- Front end of the left handle of a bolt cutter. It carries a swinging link, which holds the jaw and sets the edge gap.
- Datum: the centre bolt's axis, on the mid-plane; x to the right, y toward the hand.
- Centre bolt: 7.9 mm, at (0, 0), inside the other handle's 6.2 mm slot. That slot's floor is 8 mm from the bolt's centre. The handles open 117° about the bolt.
- Link: slot 6.2 mm wide, hinged on a 5 mm pin at (-20, 30.5). It swings 3.2° in and 5.1° out. Its cheeks are rounded at 7 mm radius about the pin and at 7.3 mm about the jaw's bolt, which is at (-20, -4).
- An M5 screw in the link presses inward at (-21.5, 8) with 4.4 kN.
- An M4 screw enters from the left at y = 23, with its tip at x = -17.6, and pulls outward with up to 5.5 kN.
- Tube: 16 mm outside, 12 mm inside, from (-19, 41.5), splayed 11° outward.
- Stop, closed: the other handle, at (0, 33.5), with 1.8 kN.
- Outdoors; 50,000 a year.

The link straddles this head and the ear enters a slot, so both places must be 6 mm thick, while the tube needs a much stouter end. I forge it in C45: a neck up to 13 mm thick, and a 6 mm arm that curves across to the ear.

Ear and link bed are milled flat on both sides, since a forged face is too rough to slide in a 6.2 mm slot. The ear loses 1 mm a side. The bed is forged as thick as the neck and loses up to 3.5 mm a side, which leaves a 6 mm web. The web's outer edge is stepped. It stands at x = -21.5 where the M5 screw presses and at -24.2 where the M4 screw enters, which gives the M4 thread 6.6 mm of engagement. That thread leaves only 1 mm of web on each side, so its 5.5 kN has to be proved by test.

The tube goes over an oval shank, 14.8 × 8.8 mm, with 5% more girth than the bore and notches for the tube's wall. A lug with a machined face at x = 0 is the stop. Against rust the head is painted, save for the bores, the thread and all milled faces, which are greased. Paint under the M5 screw would creep and let the edge gap grow.

The part in CadQuery (millimetres):

```python
"""Adjusting head."""

from math import acos, atan2, cos, degrees, hypot, pi, radians, sin, tan
import cadquery as cq

TAIL_X = 20
TOGGLE = 4  # the centre bolt stands this far behind the jaw's bolt in the link
PIVOT_D, PLAY = 8, 0.1  # the centre bolt's bore, and the play of both pins
BEARS = PLAY / 2  # a bore lies so far off its pin, which bears as in a cut: the edges close with the play taken up
DRAFT = 6
HEAD_T = 13
WEB_T = 6
EAR_R = 6.8
MOUTH_X, MOUTH_Y, MOUTH_R, SPLAY = 19, 41.5, 9.3, 11
SHANK_W, SHANK_H, SHANK_L = 14.8, 8.8, 23  # its girth is 5% over that of the tube's bore, so the tube grips all round
SHANK_LEAD, SHANK_TIP = 10, (11, 7)  # enters the round tube, and spreads it as it is pressed on
NOTCH_Y, NOTCH_R, NOTCH_DEPTH = (9, 17), 4, 0.6  # across each flat of the shank; the tube's wall is swaged into them
LUG_Y = 33.5
PUSH_SEAT, LOCK_SEAT, WEB_CORNER = -21.5, -24.2, 3  # the web's edge steps out under the link
WEB_RELIEF = [(x - WEB_CORNER, y) for x, y in ((PUSH_SEAT, 0), (PUSH_SEAT, 11), (LOCK_SEAT, 20), (LOCK_SEAT, 34.5))]
EAR_STOCK, EAR_FACE_R = 1, 7.2
ARM = [(0, 0, EAR_R), (4.5, 12, -4.5), (-5.5, 20, 5.5), (0.5, 27.5, -3), (-2.2, LUG_Y, 3), (-12, 39.5, 2.5), (-21, 33, 3), (-20.5, 6, 2), (-13.5, 2, -2), (-1.5, 1.8, 8.7)]
ARM_NECK = [(-10, 10.5, 6), (-10, 29, 6), (-MOUTH_X, MOUTH_Y, MOUTH_R), (-36.5, 29, -11), (-19.5, 21, 6), (-17, 10.5, 6)]
FLANGE = [(-2.5, 0, 3), (10, 0, 3), (10, 45, 3), (-2.5, 45, 3)]  # sunk beside the rib
LINK_L = 34.5
BED_FRONT, BED_REAR = 9, 7.6  # room on the head, for the link to swing
LINK_BED = [(0, 0, BED_FRONT), (0, LINK_L, BED_REAR), (-20, LINK_L, BED_REAR), (-20, 0, BED_FRONT)]
LOCK_Y = 27
LOCK_D = 4
LOCK_DEPTH = 11
RIVET_D = 5


def tangents(arcs):
    """The common tangents of a row of arcs: the angle of each one's normal, its start and its end."""
    lines = []
    for (x0, y0, r0), (x1, y1, r1) in zip(arcs, arcs[1:] + arcs[:1]):
        a = atan2(y1 - y0, x1 - x0) - acos((r0 - r1) / hypot(x1 - x0, y1 - y0))
        lines.append((a, (x0 + r0 * cos(a), y0 + r0 * sin(a)), (x1 + r1 * cos(a), y1 + r1 * sin(a))))
    return lines


def outline(arcs, z=0):
    """The wire along a row of arcs and their common tangents, counter-clockwise."""
    lines = tangents(arcs)
    path = cq.Workplane("XY", origin=(0, 0, z)).moveTo(*lines[0][1])
    for (_, _, end), (_, after, _) in zip(lines, lines[1:] + lines[:1]):
        path = path.lineTo(*end).tangentArcPoint(after, relative=False)
    return path.close()


def drafted(arcs, height, slope):
    """A block on an outline, its sides leaning inwards by the slope."""
    lean = height * tan(radians(slope))
    top = [(x, y, r - lean) for x, y, r in arcs]
    faces = [
        cq.Face.makeFromWires(outline(arcs).val()),
        cq.Face.makeFromWires(outline(top, height).val()),
    ]
    lines = tangents(arcs)

    # flat sides
    for (_, p0, p1), (_, q0, q1) in zip(lines, tangents(top)):
        side = cq.Wire.makePolygon([(*p0, 0), (*p1, 0), (*q1, height), (*q0, height)], close=True)
        faces.append(cq.Face.makeFromWires(side))

    # conical corners; a negative radius is hollow
    for (x, y, r), (before, _, _), (after, _, _) in zip(arcs, lines[-1:] + lines[:-1], lines):
        start, sweep = (before, after - before) if r > 0 else (after + pi, before - after)
        cone = cq.Solid.makeCone(
            abs(r), abs(r - lean), height, cq.Vector(x, y, 0), cq.Vector(0, 0, 1), degrees(sweep) % 360
        ).rotate(cq.Vector(x, y, 0), cq.Vector(x, y, 1), degrees(start))
        faces += [face for face in cone.Faces() if face.geomType() == "CONE"]

    return cq.Workplane(obj=cq.Solid.makeSolid(cq.Shell.makeShell(faces)))


def pad(arcs, height, edge):
    """What one forging die forms above the parting: drafted sides and a rounded top edge."""
    return drafted(arcs, height, DRAFT).faces(">Z").edges().fillet(edge)


def recess(arcs, floor, slope, corner):
    """The room of a forged recess: sloping walls and a rounded floor."""
    return drafted(arcs, 5, -slope).faces("<Z").edges().fillet(corner).translate((0, 0, floor))


def mouth(side):
    """Where a tube meets its head; +y runs along the tube."""
    return cq.Location(cq.Vector(side * MOUTH_X, MOUTH_Y, 0), cq.Vector(0, 0, 1), -side * SPLAY)


def behind(y):
    """The room above the parting and behind a drafted end face."""
    lean = HEAD_T * tan(radians(DRAFT))
    return (
        cq.Workplane("YZ")
        .polyline([(y, 0), (y - lean, HEAD_T), (y - 100, HEAD_T), (y - 100, 0)])
        .close()
        .extrude(50, both=True)
    )


def seat():
    """The notched oval on which a tube sits."""
    oval = cq.Workplane("XZ", origin=(0, SHANK_L, 0)).slot2D(SHANK_W, SHANK_H).extrude(SHANK_L + 2)
    for y in NOTCH_Y:
        notches = (
            cq.Workplane("YZ")
            .pushPoints([(y, side * (SHANK_H / 2 + NOTCH_R - NOTCH_DEPTH)) for side in (1, -1)])
            .circle(NOTCH_R)
            .extrude(SHANK_W / 2, both=True)
        )
        oval = oval.cut(notches)
    return oval


def neck(arcs, side):
    """The upper half of a head's neck, with the shoulder and the shank for the tube."""
    shank = (
        cq.Workplane("XZ", origin=(0, SHANK_L, 0))
        .slot2D(SHANK_W, SHANK_H)
        .workplane(offset=-SHANK_LEAD)
        .slot2D(*SHANK_TIP)
        .loft(ruled=True)
        .union(seat())
        .intersect(behind(SHANK_L + SHANK_LEAD))
    )
    return (
        pad(arcs, HEAD_T / 2, edge=4.5)
        .intersect(cq.Workplane(obj=behind(0).val().moved(mouth(side))))
        .union(cq.Workplane(obj=shank.val().moved(mouth(side))))
    )


def arm():
    """The upper half of the web, with the ear in place of its round corner."""
    lines = tangents(ARM)
    (x0, y0), (x1, y1) = lines[-1][2], lines[0][1]
    corner = (
        cq.Workplane("XY")
        .polyline([(0, 0), (3 * x0, 3 * y0), (3 * x1, 3 * y1)])
        .close()
        .extrude(HEAD_T, both=True)
    )
    centre = cq.Vertex.makeVertex(0, 0, WEB_T / 2)
    web = (
        drafted(ARM, WEB_T / 2, DRAFT)
        .cut(corner)
        .faces(">Z")
        .edges()
        .filter(lambda e: e.distance(centre) > 1)  # not the two that the ear covers
        .fillet(1.2)
    )
    ear_h = WEB_T / 2 + EAR_STOCK
    ear = (
        cq.Workplane(obj=cq.Solid.makeCone(EAR_R, EAR_R - ear_h * tan(radians(DRAFT)), ear_h))
        .faces(">Z")
        .edges()
        .fillet(1.2)
    )
    return web.union(ear)


def adjusting_head_forging():
    rib = neck(ARM_NECK, -1)
    flange = recess(FLANGE, WEB_T / 2, slope=38, corner=2)
    # round the edges where the recess breaks through the rib
    old = cq.Compound.makeCompound(rib.edges().vals() + flange.edges().vals())
    rib = (
        rib.cut(flange)
        .edges()
        .filter(lambda e: old.distance(cq.Vertex.makeVertex(*e.positionAt(0.5).toTuple())) > 1e-3)
        .fillet(1.5)
    )
    return rib.union(arm()).mirror("XY", union=True)


# face of the stop lug
lug_face = cq.Workplane("XY").box(10, 12, HEAD_T).translate((5, LUG_Y, 0))

# faces of the ear and under the link
faces = (
    cq.Workplane("XY", origin=(0, 0, WEB_T / 2))
    .circle(EAR_FACE_R)
    .extrude(HEAD_T)
    .union(outline(LINK_BED).extrude(HEAD_T).translate((-TAIL_X, -TOGGLE, WEB_T / 2)))
)

web_relief = cq.Workplane("XY").polyline(WEB_RELIEF).wire().offset2D(WEB_CORNER, "arc").extrude(HEAD_T, both=True)

pivot = cq.Workplane("XY").center(BEARS, 0).circle(PIVOT_D / 2).extrude(HEAD_T, both=True)
rivet = (
    cq.Workplane("XY")
    .center(BEARS - TAIL_X, LINK_L - TOGGLE)
    .circle((RIVET_D + PLAY) / 2)
    .extrude(HEAD_T, both=True)
)
lock = cq.Workplane("YZ", origin=(LOCK_SEAT, LOCK_Y - TOGGLE, 0)).circle(LOCK_D / 2).extrude(LOCK_DEPTH)

result = (
    adjusting_head_forging()
    .cut(lug_face)
    .cut(faces)
    .cut(faces.mirror("XY"))
    .cut(web_relief)
    .cut(pivot)
    .cut(rivet)
    .cut(lock)
)
```
